This shaft carries and drives one wheel of a 414 kg skid-steered vehicle. Taking the outer bearing's outer face as zero and measuring inward, it runs in two 30 × 62 × 16 bearings at 0 to 16 and 160 to 176 mm, and carries a chain sprocket with a 42 mm long, 25 mm bore at 231 to 273 mm. Outward from zero sits the wheel hub, 25 mm bore and 49 mm long, held by an M10 screw and washer that must also clamp the outer bearing. Sprocket and hub have two opposite keyways each for 8 × 7 × 40 keys. The wheel's middle plane is 26 mm outward. Worst loads there are 2.0 kN upright and 1.6 kN sideways at the ground, 212 mm below; drive torque peaks at 380 N m and reverses constantly. 240 a year.

Reversing torque and a large sideways moment decide this shaft. I turn it from pre-hardened 42CrMo4, which needs no heat treatment afterwards, then mill the keyways and grind journals and seats in one holding.

- **Steps:** 36 mm between the bearings gives each inner ring a shoulder; the journals are 30.01 mm and the end seats 25.02 mm, so hub and sprocket sit tight and don't work loose as the drive reverses.
- **Clamping:** the shaft ends 2 mm inside the hub, so the M10 screw pulls the hub against the bearing and the bearing against its shoulder. A circlip groove holds the sprocket.
- **Keys:** 380 N m on a 12.5 mm radius is 30 kN. Two keys share it at about 160 MPa; one would see twice that.
- **Bending:** at the start of the hub's keyways, 1.6 kN × 212 mm + 2.0 kN × 22 mm = 383 N m. On about 1,060 mm³ that is 360 MPa. The 380 N m of drive torque adds 150 MPa of shear on about 2,500 mm³, which makes 450 MPa together: acceptable for this steel, which yields at 650 MPa or more, as an occasional peak.
- **Corners:** a fatigue crack would start at a sharp inner corner, so the shoulders' corners have radii. The worst of these is the step from 30 to 25 mm beside the hub, with 392 N m on 1,534 mm³, or 260 MPa before any notch effect. A sharp corner would at least triple that, past the steel's yield. A 0.8 mm radius, which the hub's 0.5 mm bore chamfer clears, holds it to about 2.05 times, or 530 MPa, at the worst loads. On even ground a wheel carries 1.0 kN, half the worst, and a turn bends this corner to about 270 MPa, under the 350 MPa or so that the steel bears endlessly. The ends of the hub's keyways are worse off: the same turn puts 192 N m on them, 125 MPa on the full 1,534 mm³, and keys in a tight hub count about threefold in fatigue, which makes 375 MPa. The steel bears that some hundred thousand times, and a turn on the spot takes a wheel only a few revolutions, but the worst loads double it: look for cracks there whenever a hub is off. The corners at the bearings' shoulders have 0.6 mm, which the rings' own 1 mm corners clear. The corner beside the sprocket carries the full 380 N m too, 124 MPa of shear on 3,068 mm³ besides the chain's pull: it has 0.4 mm, and I ask the sprocket's designer for a 0.5 mm chamfer at both ends of its bore, which clears that radius whichever way round the sprocket sits. The keyways' floors get 0.2 mm corners from the cutter, which the model leaves out.

The model, in build123d:

```python
"""Wheel shaft along z, which runs outward. The outer bearing's outer face, the brief's zero, is at z = 391."""

import math
from build123d import *

WHEEL_BEARING = (30, 62, 16)  # 6206
INNER_BEARING = 215
OUTER_BEARING = 375
SEAT_D = 25
WHEEL_JOURNAL = 30.01
SHAFT_D = 36
SHAFT_START = 114
SHAFT_END = 438
TIGHT_SEAT = SEAT_D + 0.02  # hub and sprocket are pressed on over two keys
HUB_KEY = 415
KEY = (8, 7, 40)
SHAFT_KEYWAY = 4
SPROCKET_AT = 118
SPROCKET_L = 42
X = Vector(1, 0, 0)
Y = Vector(0, 1, 0)
STANDING = (Align.CENTER, Align.CENTER, Align.MIN)
CUT = Mode.SUBTRACT


def outline(points, plane=Plane.XY):
    """The face inside (x, y) or (x, y, corner radius)."""
    face = Face(Wire.make_polygon([p[:2] for p in points]))
    for x, y, radius in (p for p in points if len(p) > 2):
        face = face.fillet_2d(radius, [face.vertices().sort_by_distance((x, y, 0))[0]])
    return plane * face


def turned(profile, mode=Mode.ADD):
    """Revolves (radius, z) about z."""
    revolve(outline(profile, Plane.XZ), Axis.Z, mode=mode)


def rounds(d, low, high, points=((0, 0),), plane=Plane.XY, mode=Mode.ADD):
    with Locations(*[plane.location * Pos(x, y, low) for x, y in points]):
        Cylinder(d / 2, high - low, align=STANDING, mode=mode)


def holes(d, low, high, points=((0, 0),), plane=Plane.XY):
    rounds(d, low, high, points, plane, CUT)


def slots(width, low, high, ends, plane=Plane.XY):
    """Cuts round-ended slots, each between the centres of its two ends."""
    with BuildSketch(mode=Mode.PRIVATE) as pattern:
        for p, q in ends:
            with Locations(Location(((p[0] + q[0]) / 2, (p[1] + q[1]) / 2), math.degrees(math.atan2(q[1] - p[1], q[0] - p[0])))):
                SlotCenterToCenter(math.dist(p, q), width)
    extrude(plane.offset(low) * pattern.sketch, high - low, dir=plane.z_dir, mode=CUT)


SPROCKET_END = SPROCKET_AT + SPROCKET_L
INNER_END = INNER_BEARING + WHEEL_BEARING[2]
OUTER_END = OUTER_BEARING + WHEEL_BEARING[2]
EDGE_BREAK = 0.4
SHAFT_GROOVE = (23.9, 1.3)


def stepped(*steps, start, end):
    """The (radius, z) line of a shaft from (diameter, where it ends) steps, with chamfered shoulders and tapers for the small steps.
    A step may also give the radius of the inner corner at its end.
    start is (z, chamfer) and end a chamfer; both chamfers are negative in a bore."""
    (z, first), (last, top) = start, steps[-1]
    line, edge = [(steps[0][0] / 2 - first, z), (steps[0][0] / 2, z + abs(first))], math.copysign(EDGE_BREAK, first)
    for (a, z, *corner), (b, *_) in zip(steps, steps[1:]):
        if abs(a - b) < 2:
            line += [(a / 2, z), (b / 2, z + 1)]
        elif (b - a) * edge > 0:
            line += [(a / 2, z, *corner), (b / 2 - edge, z), (b / 2, z + EDGE_BREAK)]
        else:
            line += [(a / 2, z - EDGE_BREAK), (a / 2 - edge, z), (b / 2, z, *corner)]
    return [*line, (last / 2, top - abs(end)), (last / 2 - end, top)]


def groove(size, low, inside=False):
    d, width = size
    turned([(d / 2, low), (d / 2 + (-3 if inside else 3), low), (d / 2 + (-3 if inside else 3), low + width), (d / 2, low + width)], CUT)


def keyway(shaft_d, middle, key=KEY, deep=SHAFT_KEYWAY, sides=(1,)):
    """A closed keyway on the +x side of a shaft along z, or on both sides. The cutter rounds its floor's corners by 0.2 mm."""
    run = (key[2] - key[0]) / 2
    for side in sides:
        slots(key[0], shaft_d / 2 - deep, shaft_d, [((0, middle - run), (0, middle + run))], Plane((0, 0, 0), Y * side, X * side))


SPROCKET_CORNER, BEARING_CORNER, HUB_CORNER = 0.4, 0.6, 0.8  # inner radii against fatigue; the chamfers of the pieces beside them clear them
WHEEL_SHAFT = stepped((TIGHT_SEAT, SPROCKET_END, SPROCKET_CORNER), (29.6, INNER_BEARING - 2), (WHEEL_JOURNAL, INNER_END, BEARING_CORNER),
                      (SHAFT_D, OUTER_BEARING, BEARING_CORNER), (WHEEL_JOURNAL, OUTER_END - 0.5, HUB_CORNER), (TIGHT_SEAT, SHAFT_END),
                      start=(SHAFT_START, 1), end=1)
SPROCKET_KEY = SPROCKET_AT + SPROCKET_L / 2
TAP_M10 = 22

with BuildPart() as shaft:
    turned([(0, SHAFT_START), *WHEEL_SHAFT, (0, SHAFT_END)])
    groove(SHAFT_GROOVE, SPROCKET_AT - SHAFT_GROOVE[1])
    keyway(SEAT_D, SPROCKET_KEY, sides=(1, -1))
    keyway(SEAT_D, HUB_KEY, sides=(1, -1))
    holes(10, SHAFT_END - TAP_M10, SHAFT_END)
    holes(8.5, SHAFT_END - TAP_M10 - 5, SHAFT_END)

result = shaft.part
```
